A geared joint drive in a walking robot needs the piece between its gearbox and the link that it turns. Depths run inward from the face on which the link lies.

1. A bearing inner ring, 50 mm bore and 13 mm wide, starts at 4.5 mm. It must be clamped against the gearbox carrier, which fills the ring's bore from 10.5 mm inward.
2. The carrier has six M5 threads, the first at 30°, and two 5 mm pins at 0° and 180°, all on a 38 mm circle. Screws and pins also hold the link.
3. A seal for a 60 mm shaft lies between 1.2 and 4.2 mm.
4. An encoder tube, 13 mm outside, starts at 2.5 mm and turns with the piece. Wires leave it through a 12 mm sleeve that flares to 14.7 mm at the face.
5. Peak torque is 208 N m. Every gram counts.
6. 350 are needed a year.

Weight points to aluminium. In 7075 the hub weighs about 59 g; in steel it would be 164 g. It is a round part, so it is turned, then drilled and reamed.

A 60 mm flange, 4.5 mm thick, bears on the inner ring and carries the seal. Anodising gives the lip a surface that aluminium alone would not. Behind it a 49.99 mm spigot enters the bearing and ends at 10.3 mm. That leaves 0.2 mm to the carrier, so the screws clamp the ring and not hub against carrier.

The hub goes in through the seal, spigot first, and a sharp rear edge on the flange could cut the lip. So that edge has a 0.3 mm chamfer, polished smooth before anodising. That leaves the full 60 mm down to 4.2 mm, where the seal ends.

The six 5.5 mm holes leave 3.25 mm of wall to the spigot's outside. The pin holes are 4.98 mm, a light press. If the pins alone took the torque, each would carry 208 / 0.038 = 5.5 kN, or about 106 MPa on the hub.

The bore is 12.97 mm for the pressed tube, with a shoulder at 2.5 mm. A 1.5 mm chamfer at the face takes the sleeve's flare.

CAD program (CadQuery, mm):

```python
"""Large output hub. The link lies on z = 0, and depths run toward -z."""

import cadquery as cq

CLEAR = 5.5  # clearance hole of the M5 output screws
SLIP = 0.02  # the reamed pin holes are this much under the pins
PRESS = 0.03  # interference of pressed shafts
LEAD = 0.5  # lead-in chamfers
output = (38, 6)  # bolt circle: diameter, count
dowel = 5
pins = (0, 180)  # the carrier's dowels: angles
bearing = 50
seal = 60
hub_length = 10.5
tube = (12, 13)  # tube: bore, seats
RACE_PLAY, RACE_PINCH = 0.01, 0.2  # g5 seats in the output bearing; hub and carrier stay this far apart, so that the output screws clamp its inner ring
TUBE_STOP = -2.5
PROUD = 1  # the output stands this far out of the housing
LIP = 3.5  # housing's front wall, which holds the seal
z_bearing = -PROUD - LIP


def hub_profile():
    """The flange's rear edge passes the seal's lip, so its chamfer is polished before anodising."""
    mouth, flange = tube[0] / 2, seal / 2
    bore, pilot, end = (tube[1] - PRESS) / 2, (bearing - RACE_PLAY) / 2, RACE_PINCH - hub_length
    return [
        (mouth, -1.5), (mouth + 1.5, 0),
        (flange - LEAD, 0), (flange, -LEAD),
        (flange, z_bearing + 0.3), (flange - 0.3, z_bearing),
        (pilot, z_bearing),
        (pilot, end + LEAD), (pilot - LEAD, end),
        (bore + 0.3, end), (bore, end + 0.3),
        (bore, TUBE_STOP), (mouth, TUBE_STOP),
    ]


hub = cq.Workplane("XZ").polyline(hub_profile()).close().revolve(360, (0, 0), (0, 1))

screw_holes = (
    cq.Workplane("XY")
    .polarArray(output[0] / 2, 180 / output[1], 360, output[1])
    .circle(CLEAR / 2)
    .extrude(-hub_length)
)
dowel_holes = (
    cq.Workplane("XY")
    .polarArray(output[0] / 2, pins[0], 360, len(pins))
    .circle((dowel - SLIP) / 2)
    .extrude(-hub_length)
)

result = hub.cut(screw_holes).cut(dowel_holes)
```
